This board carries a small tabletop arm and keeps it from tipping on an unclamped table. Take the arm's turning axis as datum, with the arm pointing along -x when straight ahead; from there it swings 38° toward +y and 48° toward -y. A fixed upright 5 mm dowel stands at the datum, and an 85 mm plywood disc slides on the board's top face round it. At (83.5, -90) an anchor enters with a tenon 24 mm long, 3 mm thick and 8 mm deep, its length at 152.6° to +x. The anchor takes 20 N along that line, 22 mm above the board, and 45 N in a shove. Everything above the board weighs 2 N and tips with up to 0.32 N m about the axis. The board must lie in a 280 x 200 mm carton; 20,000 are needed a year.

The board has to be flat, heavy and thick enough for an 8 mm tenon. MDF of 9 mm gives all three, and its even face suits a sliding disc. At 210 x 170 mm it weighs about 240 g.

Its front edge lies 108 mm ahead of the axis. There the arm overhangs with 0.32 - 2 x 0.108 = 0.10 N m, and the board's own weight resists with 2.4 N x 0.105 m = 0.25 N m. The board's centre is shifted 16 mm toward the anchor's side, which leaves 3.9 mm of wood between the anchor's slot and the edge.

The outline, a 5.1 mm glue hole and the slot are routed in one setting. The slot is 3.2 mm wide, with round ends beyond a straight 24 mm, so the square tenon fits without corner work. Both openings go right through.

The part in OpenSCAD (millimetres):

```openscad
// Base.

$fn = 96;

eps = 0.01;

GLUE_HOLE = 5.1;  // for a glued dowel
GLUE_SLOT = 3.2;
TURN = -7;
BASE_L = 210;
BASE_W = 170;
BASE_T = 9;
BASE_CENTRE = [-3, -16];
ANCHOR_AT = [83.5, -90];
ANCHOR_TENON_L = 24;
CRANK_AT = [-17.5, -33];
CRANK_ASIDE = 4.5;  // a syringe from the anchor turns the disc by a pin at CRANK_AT; its axis passes so far outside the pin

function turned(point, angle) =
    let (c = cos(angle), s = sin(angle))
    [point[0] * c - point[1] * s, point[0] * s + point[1] * c];

function bearing(a, b) = atan2(b[1] - a[1], b[0] - a[0]);

// Bearing of a syringe from start, whose axis passes aside to the left of pin.
function ram_bearing(start, pin, aside) =
    bearing(start, pin) + asin(aside / norm(pin - start));

crank_at = turned(CRANK_AT, TURN);
turn_bearing = ram_bearing(ANCHOR_AT, crank_at, CRANK_ASIDE);

module slot(centres, width) {
    hull()
        for (x = [-centres / 2, centres / 2])
            translate([x, 0])
                circle(d = width);
}

module base() {
    linear_extrude(height = BASE_T)
        difference() {
            translate(BASE_CENTRE)
                square([BASE_L, BASE_W], center = true);
            circle(d = GLUE_HOLE);
            translate(ANCHOR_AT)
                rotate(turn_bearing)
                    slot(ANCHOR_TENON_L, GLUE_SLOT);
        }
}

base();
```
